Where solder wire leaves its feeder, one part has to do two jobs: fix the wire guide in the feeder's end plate, and hold the flexible tube that takes the wire on.

- Datum: the outer face of the end plate.
- The guide is acetal. Its M6 stud comes through a 6.2 mm hole and stands 12 mm out of the plate, with a 2.5 mm bore for the wire.
- The tube is PTFE, 4 mm outside, and carries on in line.
- The wire is 1 mm solder, pushed with up to 13 N. It mustn't meet an edge or have room to buckle.
- Fitted and removed by hand when a tube is changed.
- 300 a year.

Both jobs lie on one line, so a long nut does them: M6 at one end for the guide's stud, M4 at the other for the tube. The soft PTFE tube is screwed straight into the M4 thread, which cuts into its skin and holds it without a fitting.

The M6 thread is 14 deep for the 12 mm stud, so the nut pulls up on the plate before the stud bottoms. The M4 thread is 11 long. Between them the hole is 5 mm wide, and the tube can be turned on through it until it meets the guide. The wire then has no open gap to buckle in.

The nut is 28 long and 10 in diameter, enough to turn with the fingers. It is turned from acetal, like the guide; the loads are small, and acetal won't scrape the solder.

CAD program (FreeCAD, mm):

```python
"""Tube nut."""

import math

import FreeCAD as App
import Part
from FreeCAD import Vector

Z = Vector(0, 0, 1)
PITCH = {3: 0.5, 4: 0.7, 5: 0.8, 6: 1, 8: 1.25}  # ISO metric coarse

TUBE_NUT_D = 10
TUBE_NUT_L = 28
TUBE_D = 4
THREAD_D = 6
THREAD_DEPTH = 14
TUBE_DEPTH = 11


def drill_size(d):
    return d - PITCH[d]


def drill_depth(d, depth):
    """A blind thread is drilled three pitches deeper than it is tapped."""
    return depth + 3 * PITCH[d]


d = TUBE_NUT_D
length = TUBE_NUT_L
edge = 0.5

nut = Part.makeCylinder(d / 2, length)
nut = nut.makeChamfer(edge, [e for e in nut.Edges if isinstance(e.Curve, Part.Circle)])

# blind thread from below, with its drill point
r = drill_size(THREAD_D) / 2
depth = drill_depth(THREAD_D, THREAD_DEPTH)
nut = nut.cut(Part.makeCylinder(THREAD_D / 2, THREAD_DEPTH))
nut = nut.cut(Part.makeCylinder(r, depth))
nut = nut.cut(Part.makeCone(r, 0, r / math.tan(math.radians(59)), Z * depth))

# tube bore from above
nut = nut.cut(Part.makeCylinder(TUBE_D / 2, TUBE_DEPTH, Z * length, -Z))

result = nut.removeSplitter()
Part.show(result)
```
